A circuit board stands above the metal deck of a small robot on two posts at opposite corners. Design the post. Heights count from the top of the deck.

- A sensor under the board reaches 25.5 mm. Solder tails hang 1.2 mm below the board, and at least 3 mm of air should remain between them.
- The board should be no higher than 32 mm.
- From below, an M3 screw reaches up to 9 mm into the post. The deck's hole may be as large as 4.5 mm.
- From above, an M3 screw enters by about 6.5 mm through a 3.2 mm hole in the board.
- Bare solder joints lie near the post, so it must not conduct.
- Students fit it with a screwdriver and a small spanner.
- Pushing a module into the board loads each post with about 25 N.

The yearly need is 60.

The sensor, solder tails and air add up to 29.7 mm, so the post is 30 mm long. Acetal insulates and taps cleanly.

I start from hexagon rod, 5.5 mm across flats. A standard spanner then holds the post while its screws are turned, and no flats have to be milled. The rod is sawn, and each end is faced, drilled and tapped. Over a 4.5 mm deck hole the end still has about 10 mm² of seat, so 25 N presses with only 2.5 MPa.

Both ends are alike, so the post cannot be fitted the wrong way up. Each is threaded M3 for 10.5 mm, which takes the 9 mm screw with room to spare, and drilled 13 mm deep so that the tap can run out. This leaves 4 mm solid in the middle. The wall beside the thread is 1.25 mm at the flats, enough for screws tightened by hand.

CAD program (OpenSCAD, mm):

```openscad
// Post. Hexagon, tapped M3 from both ends.

$fn = 96;

post_af = 5.5;
post_h = 30;
post_thread = 3;
post_pitch = 0.5;
post_thread_depth = 10.5;
post_drill_depth = 13;
eps = 0.01;

// Tapped hole, down from z = 0
module tapped_hole() {
    translate([0, 0, -post_thread_depth])
        cylinder(d = post_thread, h = post_thread_depth + eps);
    translate([0, 0, -post_drill_depth])
        cylinder(d = post_thread - post_pitch, h = post_drill_depth);
}

module post() {
    difference() {
        cylinder(r = post_af / 2 / cos(30), h = post_h, $fn = 6);
        translate([0, 0, post_h]) tapped_hole();
        rotate([180, 0, 0]) tapped_hole();
    }
}

post();
```
